This is the fixed body of a drone's outrunner motor: it holds the bearings and the stator and bolts to the arm. Four per craft, 12,000 a year.

Heights are from the face on the arm, on the motor axis.
- Arm: M3 screws at four places on a 19 mm circle, at 45° to the arm's length, reaching up to 4 mm in.
- Two bearings, 11 mm outside and 5 mm wide, at 2 to 7 mm and 10.2 to 15.2 mm. Each goes in from its own end. Their inner rings, up to 6.9 mm across, turn and must touch nothing.
- Stator: bore 13.54 mm, from 6.2 to 15.2 mm, glued on. Its winding hangs down to 4.7 mm.
- Three leads, 2.1 mm thick and 6.5 mm wide together, come down from the winding and leave along the arm.
- A rotor turns from 5.5 mm up, outside 14 mm radius.

Full throttle brings 25 N upward and 0.38 N m. The motor is open to dust and air.

Bearing seats, stator seat and mounting face must share one axis, so the part is turned from 7075 bar, then milled and anodised.

A 13.5 mm boss carries the stator, which rests on a 15.4 mm ledge at 6.2 mm. Inside, both bearing seats are 0.011 mm under size for a light press. A shoulder of 9.6 mm bore between them stops each outer ring and clears the inner ones. The boss wall is about 1.25 mm.

The flange is 4.2 mm thick: deep enough for 4 mm of screw, and 0.5 mm clear of the winding. It is cut back to four lobes around the threads. The torque puts only 0.38 / (4 × 0.0095) = 10 N on each screw.

On one side a horn extends to 16.3 mm. The leads drop through a window in it and leave through a channel 7.2 × 2.9 mm, under a 2 mm wide bridge that holds them down.

CAD program (CadQuery, mm):

```python
"""Motor base."""

import math
import cadquery as cq

ARM_Z = 12
MOTOR_PCD = 19  # four M3, the usual pattern of 28 mm motors
GUARD_SEAT, CLAMP_SCREWS, GUARD_SCREWS = 1, (135, 315), (45, 225)
BEARING_D = 11
BEARING_W = 5
BEARING_LOW = 2
STATOR_H = 9
STATOR_Z = 6.2
STATOR_TOP = STATOR_Z + STATOR_H
BEARING_HIGH = STATOR_TOP - BEARING_W
BASE_T, BASE_D, LOBE_D, BOSS_D, LEDGE_D, SHOULDER_BORE = 4.2, 18, 6.6, 13.5, 15.4, 9.6
HORN_LONG, HORN_W, CHANNEL_W, CHANNEL_H, BRIDGE_W = 16.3, 10, 7.2, 2.9, 2
CHAMFER = 0.3
SEAT_PRESS = 0.011


def polar(radius, degrees, centre=(0, 0)):
    return centre[0] + radius * math.cos(math.radians(degrees)), centre[1] + radius * math.sin(math.radians(degrees))


MOTOR_HEADS = {**dict.fromkeys(CLAMP_SCREWS, ARM_Z), **dict.fromkeys(GUARD_SCREWS, ARM_Z - GUARD_SEAT)}  # angle of each screw: height of its head's face above the ground; only the angles are used here
MOTOR_SCREWS = [polar(MOTOR_PCD / 2, angle) for angle in sorted(MOTOR_HEADS)]


def is_plan_corner(edge):
    c = edge.Center()
    return math.hypot(c.x, c.y) < MOTOR_PCD / 2 + 0.3 or abs(abs(c.y) - HORN_W / 2) < 0.01


part = (
    cq.Workplane("XY")
    .circle(BASE_D / 2)
    .extrude(BASE_T)
    .union(cq.Workplane("XY").slot2D(MOTOR_PCD + LOBE_D, LOBE_D, 45).extrude(BASE_T))
    .union(cq.Workplane("XY").slot2D(MOTOR_PCD + LOBE_D, LOBE_D, 135).extrude(BASE_T))
    .union(cq.Workplane("XY").center(-HORN_LONG / 2, 0).rect(HORN_LONG, HORN_W).extrude(BASE_T))
    .edges("|Z")
    .filter(is_plan_corner)
    .fillet(1.1)
)
part = (
    part.union(cq.Workplane("XY").circle(LEDGE_D / 2).extrude(STATOR_Z))
    .union(cq.Workplane("XY").circle(BOSS_D / 2).extrude(STATOR_TOP))
    .faces(">Z")
    .edges()
    .chamfer(CHAMFER)
)

# both bearing seats, with lead-ins and the shoulder between them
r, s = (BEARING_D - SEAT_PRESS) / 2, SHOULDER_BORE / 2
seats = (
    cq.Workplane("XZ")
    .polyline([
        (0, 0), (r + CHAMFER, 0), (r, CHAMFER), (r, BEARING_LOW + BEARING_W), (s, BEARING_LOW + BEARING_W), (s, BEARING_HIGH), (r, BEARING_HIGH),
        (r, STATOR_TOP - CHAMFER), (r + CHAMFER, STATOR_TOP), (0, STATOR_TOP),
    ])
    .close()
    .revolve(360, (0, 0), (0, 1))
)

# the leads come down through a window and leave under a bridge
window_long = HORN_LONG - BRIDGE_W - LEDGE_D / 2 - 0.6
window = (
    cq.Workplane("XY")
    .center(-LEDGE_D / 2 - 0.6 - window_long / 2, 0)
    .rect(window_long, CHANNEL_W)
    .extrude(BASE_T)
    .edges("|Z")
    .fillet(1.6)
)
channel = cq.Workplane("XY").center(-HORN_LONG, 0).rect(4 * BRIDGE_W, CHANNEL_W).extrude(CHANNEL_H)

screws = cq.Workplane("XY").pushPoints(MOTOR_SCREWS).circle(3 / 2).extrude(STATOR_Z)

result = part.cut(seats).cut(window).cut(channel).cut(screws)
```
